Smooth classroom floors are where this tyre has to grip, on a small robot whose axle runs 21 mm above the ground. It goes by hand onto a plastic hub whose rim is 35 mm across at its middle, 8.2 mm wide and lower toward its sides, with a drum 26.5 mm across that reaches 5.8 mm outward and 7.6 mm inward from the rim's middle; from that same middle, a fixed plate's edge lies 10.5 mm inboard, and its other edges 22.5 mm before and behind the axle. Each tyre carries up to 50 N and drives with up to 2.3 N at the tread, it must stay on without adhesive, and 4,000 are made a year.

Natural rubber grips smooth floors and stretches far enough to go on by hand. The axle's height sets the diameter at 42 mm. The stretch over the rim adds about 0.7 mm, so the tread is moulded at 41.3 mm. Moulded at 42 mm, it would reach about 42.7 mm on the hub, and the axle would run about 0.35 mm too high. A width of 19 mm leaves 1 mm to the plate.

The seat and beads are moulded 2.5% smaller than the hub, so the tyre holds by its own tension. A bead 1.7 mm wide on each side drops onto the drum and locks against the rim's side.

Solid shoulders would be about 7.7 mm thick. I core them out, which leaves side walls of 3 mm. The tool therefore has three parts: two tread plates that meet round the crown, and a core between them. The tread falls 0.1 mm to each side of that seam, so the plates release from its plain surface. The tyre then strips off the core, and its bead stretches by 35.5 / 25.8, or 37%.

Eighteen straight grooves, 1.55 mm deep, run along the axle and out through the shoulders. At least 1.3 mm of rubber stays beneath them. They are 2.2 mm wide at the seam and 2.4 mm at the sides, so the plates' ribs come free as they draw along the axle. In wavy grooves that swing 2 mm sideways and partly back, the ribs would catch behind the rubber.

CAD program (FreeCAD, mm):

```python
"""Tyre. The axle runs along z, and the rim's middle lies at z = 0."""

import FreeCAD as App
import Part
from FreeCAD import Vector

TYRE_D, TYRE_W, TYRE_SIDE_D, TYRE_SHOULDER = 42, 19, 38, 1.6
TYRE_MOUTH_D, TYRE_CROWN = 29, 0.1  # the tread falls away from the seam round its middle
TYRE_HOLLOW_D, TYRE_HOLLOW_W = 35.5, 13  # the shoulders are cored out
TYRE_STRETCH = 0.025  # the tyre is moulded this much smaller than the rim
TYRE_GROWTH = 0.7  # the tread is moulded this much smaller and reaches TYRE_D on the rim
GROOVES, GROOVE_W, GROOVE_SIDE_W, GROOVE_DEPTH = 18, 2.2, 2.4, 1.55  # they widen toward the sides, so the mould's plates draw off along the axle
HUB_FACE_D = 26.5
HUB_FACE_T = 1.7
HUB_D = 35
HUB_RIM_W = 8.2
HUB_FLANGE_T = 1.2
HUB_LUG_DROP = 1
HUB_MID = -HUB_FACE_T - HUB_RIM_W / 2

outer, side, half, hollow = (TYRE_D - TYRE_GROWTH) / 2, TYRE_SIDE_D / 2, TYRE_W / 2, TYRE_HOLLOW_D / 2
bead, seat, mouth = HUB_FACE_D * (1 - TYRE_STRETCH) / 2, HUB_D * (1 - TYRE_STRETCH) / 2, TYRE_MOUTH_D / 2
section = [
    (outer - TYRE_CROWN, half - TYRE_SHOULDER), (side, half), (mouth, half), (mouth - 0.2, -HUB_MID + 0.5), (bead, -HUB_MID),
    (bead, HUB_RIM_W / 2), (mouth + 0.3, HUB_RIM_W / 2), (hollow - 1, TYRE_HOLLOW_W / 2), (hollow, TYRE_HOLLOW_W / 2),
    (hollow, HUB_RIM_W / 2), (seat - HUB_LUG_DROP / 2, HUB_RIM_W / 4), (seat, HUB_FLANGE_T / 2),
]
outline = [(r, -z) for r, z in section[::-1]] + [(outer, 0)] + section
points = [Vector(r, 0, z) for r, z in outline]
profile = Part.Face(Part.makePolygon(points + points[:1]))
tyre = profile.revolve(Vector(0, 0, 0), Vector(0, 0, 1), 360)

at_seam, at_side = GROOVE_W / 2, GROOVE_SIDE_W / 2
strip = [(-at_side, -half), (at_side, -half), (at_seam, 0), (at_side, half), (-at_side, half), (-at_seam, 0)]
points = [Vector(outer - GROOVE_DEPTH, y, z) for y, z in strip]
groove = Part.Face(Part.makePolygon(points + points[:1])).extrude(Vector(GROOVE_DEPTH + 1, 0, 0))
grooves = [groove.rotated(Vector(0, 0, 0), Vector(0, 0, 1), i * 360 / GROOVES) for i in range(GROOVES)]
tyre = tyre.cut(grooves).removeSplitter()

result = tyre
Part.show(result)
```
